Both sides of an industrial arm's wrist fork are open for access to belt and cables, and each needs a lid, so 1,200 a year. The fork's side is a long oval about two centres 141 mm apart: its flat rim reaches from R58 to R67 round the front centre, and from R48 to R57 round the rear one. Six M3 threaded holes lie in the rim: at R62 in front of the first centre and to each side of it, and at R52 behind the second and to each side. On one side two belt pulleys turn 1 mm below the rim's plane, and a 6 mm hole for a setting pin goes through the rim into the open, at R63.6 from the front centre and 21 mm off the long axis. On the other side a plastic cable guide ends 0.5 mm below the rim's plane. Dust must stay out, and a hand may lean on the lid with 50 N.

With pulleys 1 mm under the rim on one side and the cable guide 0.5 mm under it on the other, nothing may reach inward, so the cover is a flat sheet. It follows the oval at R66.5 and R56.5, which keeps it on the flat rim and overlaps the opening by 8.5 mm for sealing. Bare metal with screws up to 141 mm apart would still let dust through, so the cover is bedded on the rim in liquid gasket, which isn't drawn. Between the setting pin's hole and the opening the rim is only 2.6 mm wide, and the gasket must close that strip too.

The widest opening is 116 mm. Taken as a plate resting on its edges, 2 mm of aluminium gives about 0.2 mm under 50 N, so it stays off the pulleys and the guide. The same 2 mm just holds the countersinks of the M3 screws, which are 1.7 mm deep, and the heads lie flush where the wrist brushes past things.

The outline and the six holes are the same on both sides of the long axis, so one part fits either side of the fork. It is laser-cut from 5052, countersunk in a jig, and painted.

The model, in CadQuery:

```python
"""Wrist cover."""

import math
import cadquery as cq

CLEARANCE = {3: 3.4, 4: 4.5, 5: 5.5, 6: 6.6, 8: 9, 10: 11, 12: 13.5}
SUNK_HEAD = 2.24  # ISO 10642, times the thread


def polar(radius, angle):
    return radius * math.cos(math.radians(angle)), radius * math.sin(math.radians(angle))


FORK_R = 72
FORK_TAIL = 141
FORK_TAIL_R = 62
WRIST_COVER_RIM = 5.5
WRIST_COVER_SHEET = 2
WRIST_COVER_EDGE = 10
WRIST_COVER_POINTS = [(-FORK_R + WRIST_COVER_EDGE, 0), (FORK_TAIL + FORK_TAIL_R - WRIST_COVER_EDGE, 0),
                      *((x, side * (r - WRIST_COVER_EDGE)) for x, r in ((0, FORK_R), (FORK_TAIL, FORK_TAIL_R)) for side in (1, -1))]
WRIST_COVER_SCREW = 3


def cheek_outline(wall=0):
    """The fork seen along J5, or a line so far inside its edge."""
    front, tail = FORK_R - wall, FORK_TAIL_R - wall
    lean = 90 - math.degrees(math.asin((front - tail) / FORK_TAIL))
    ax, ay = polar(front, lean)
    bx, by = polar(tail, lean)
    bx += FORK_TAIL
    return (
        cq.Workplane("XY")
        .moveTo(ax, ay)
        .threePointArc((-front, 0), (ax, -ay))
        .lineTo(bx, -by)
        .threePointArc((FORK_TAIL + tail, 0), (bx, by))
        .close()
    )


cover = (
    cheek_outline(WRIST_COVER_RIM)
    .extrude(WRIST_COVER_SHEET)
    .faces(">Z")
    .workplane(origin=(0, 0, 0))
    .pushPoints(WRIST_COVER_POINTS)
    .cskHole(CLEARANCE[WRIST_COVER_SCREW], SUNK_HEAD * WRIST_COVER_SCREW, 90)
)

result = cover
```
